Two gear shafts in a robot's arm need their backlash set after the case is closed. Design the bush that holds the inner bearing of each shaft and moves it sideways when turned.

It sits in a blind bore of 62 mm, 17.75 mm deep in one case and 19.25 mm in the other. Measure from the bore's floor. The bearing's outer ring is 52 mm in diameter and 13 mm wide, and its back lies at 7 mm. The cage must run free behind it. Gear teeth start at 23.25 mm.

An 8 mm hexagon bar on the bore's axis turns your bush together with a second one at the shaft's far end. That one has its offset toward a corner of the hexagon. The shaft must shift at least 0.08 mm each way. The bearing load peaks at about 23 kN, in oil. We need 2,000 a year.

A seat bored off centre turns rotation into a small, fine shift. With 0.1 mm of throw the bearing moves 0.1 mm each way, a little more than asked.

The bush is turned from C45 and ground outside to 61.98 mm, so it turns in its bore with 0.02 mm of play. At 23 kN it presses on the shallower bore with 23,000 / (62 × 17.75) = 21 MPa.

It is 20 mm long, which ends 3.25 mm short of the gear teeth. The 51.98 mm seat grips the bearing ring and leaves a wall of about 5 mm. Behind the ring a 45 mm recess, 2.5 mm deep, frees the cage. The remaining floor is 4.5 mm thick and has a broached hexagon, 8.08 mm across flats. The throw points to a corner of that hexagon, so both bushes can shift the shaft the same way and keep it parallel. But the bar enters the hexagon in six ways, and in five of them the two throws disagree and skew the shaft by 0.1 to 0.2 mm. A throw of 0.1 mm can't be seen, so a drilled dot, 1 mm wide and 0.5 mm deep, marks the open rim where the throw points. The second bush needs the same dot where its own throw points, and its designer is asked for it. The gears cover this bush's dot once the shaft is in, so the fitter first turns it to a chosen side of the case, and turns the second bush's dot to the same side before the case is closed.

The model, in CadQuery:

```python
"""Eccentric bush. z = 0 is the back of the bearing's outer ring, 7 mm above the bore's floor; Z points to the gear teeth, and the throw along +X."""

import math
import cadquery as cq

PLAY = 0.04  # half of it comes off the bush's outside, and twice the whole of it goes on the hexagon
GRIP = 0.04  # half of it comes off the seat, which so grips the bearing's ring
LEAD_IN = 1

COUNTER_BEARING_OUTSIDE = 52
COUNTER_BEARING_CUP = 13
BUSH = 62
BUSH_THROW = 0.1
BUSH_BACK = -7
CAGE_ROOM = 2.5
BUSH_ROD = 8
BUSH_OUTSIDE, BUSH_HEXAGON = BUSH - PLAY / 2, BUSH_ROD + 2 * PLAY
CUP_SEAT = COUNTER_BEARING_OUTSIDE - GRIP / 2
THROW_DOT = (28.8, 0, COUNTER_BEARING_CUP)  # drilled 0.5 deep in the open rim, where the throw points
BUSH_INSIDE = 45

piece = (
    cq.Workplane("XY", origin=(0, 0, BUSH_BACK))
    .circle(BUSH_OUTSIDE / 2)
    .extrude(COUNTER_BEARING_CUP - BUSH_BACK)
    .faces("<Z").edges().chamfer(1)
    .faces(">Z").edges().chamfer(0.5)
)

piece = (
    piece.faces(">Z").workplane(origin=(BUSH_THROW, 0, COUNTER_BEARING_CUP))
    .circle(CUP_SEAT / 2)
    .cutBlind(-COUNTER_BEARING_CUP)
    .faces(">Z").edges(cq.selectors.RadiusNthSelector(0)).chamfer(LEAD_IN)
)

piece = (
    piece.faces(">Z").workplane(origin=(0, 0, COUNTER_BEARING_CUP))
    .circle(BUSH_INSIDE / 2)
    .cutBlind(-(COUNTER_BEARING_CUP + CAGE_ROOM))
    .faces(">Z").workplane(origin=THROW_DOT)
    .circle(0.5)
    .cutBlind(-0.5)
    .faces(">Z").workplane(origin=(0, 0, COUNTER_BEARING_CUP))
    .polygon(6, BUSH_HEXAGON / math.cos(math.pi / 6))
    .cutThruAll()
)

result = piece
```
